This is for the gripper of a wooden classroom arm: two jaws that close on light objects of up to 20 g. I would like one piece that serves on both sides.

Datum is the jaw's pivot, x forward, y outwards, jaw closed. The pivot is a 2.9 mm screw in the boom's top face, on which the jaw slides. The other jaw's pivot is at y = −20, so the jaws meet at y = −10. A steel link is joined to the jaw by an M3 thread-forming screw at (2, 21). The link runs 8 mm above the boom. When closed, it pushes with 5.5 N along a line that passes 11.7 mm from the pivot.

The jaw opens by 63°. It must not strike its partner on the way, and the tip should reach at least 85 mm ahead. It must hold round things as well as flat ones. Total for the year: 6,000.

One outline cut from 8 mm plywood does both sides: turned over, it is the other jaw. The thickness brings its top level with the link. The outline is curved, so it is routed, and both holes are drilled in the same set-up.

The tip lies 93 mm ahead of the pivot. The link's moment is 5.5 × 11.7 = 64 N mm, which gives 0.7 N at the tip and 1 N at 63 mm, where a shallow hollow is cut. Two hollows together make an opening about 46 mm long and 19 mm wide for round objects. Ahead of it a short flat at y = −9.9 meets the other jaw.

The heel is rounded to 6 mm, so no part of it is more than 8.6 mm from the pivot. The middle is 10 mm away, and the heels pass each other at any angle. The pivot hole is 3.2 mm for free turning, and the link screw forms its thread in a 2.5 mm hole.

The part in FreeCAD (millimetres):

```python
"""Jaw. Turned over, it is the other jaw."""

import FreeCAD as App
import Part
from FreeCAD import Vector

PILOT_M3 = 2.5
SCREW_CLEAR = 3.2
JAW_T = 8
JAW_LINK_AT = (2, 21)
JAW_CORNERS = [((-9, -6), 6), ((-6, 28), 3), ((44, 26), 10), ((93, 3), 3), ((93, -9.9), 2), ((86, -9.9), 4), ((40, -9.4), 4)]
JAW_HOLLOW = (63, -0.7)

corners = [Vector(*corner, 0) for corner, _ in JAW_CORNERS]
sides = Part.makePolygon([corners[-1]] + corners[:-1])
hollow = Part.Arc(corners[-2], Vector(*JAW_HOLLOW, 0), corners[-1]).toShape()
outline = Part.Wire(sides.Edges + [hollow])
jaw = Part.Face(outline).extrude(Vector(0, 0, JAW_T))

for corner, radius in JAW_CORNERS:
    middle = Vector(*corner, JAW_T / 2)
    upright = [e for e in jaw.Edges if e.CenterOfMass.distanceToPoint(middle) < 0.001]
    jaw = jaw.makeFillet(radius, upright)

jaw = jaw.cut(Part.makeCylinder(SCREW_CLEAR / 2, JAW_T + 2, Vector(0, 0, -1)))
jaw = jaw.cut(Part.makeCylinder(PILOT_M3 / 2, JAW_T + 2, Vector(*JAW_LINK_AT, -1)))

result = jaw
Part.show(result)
```
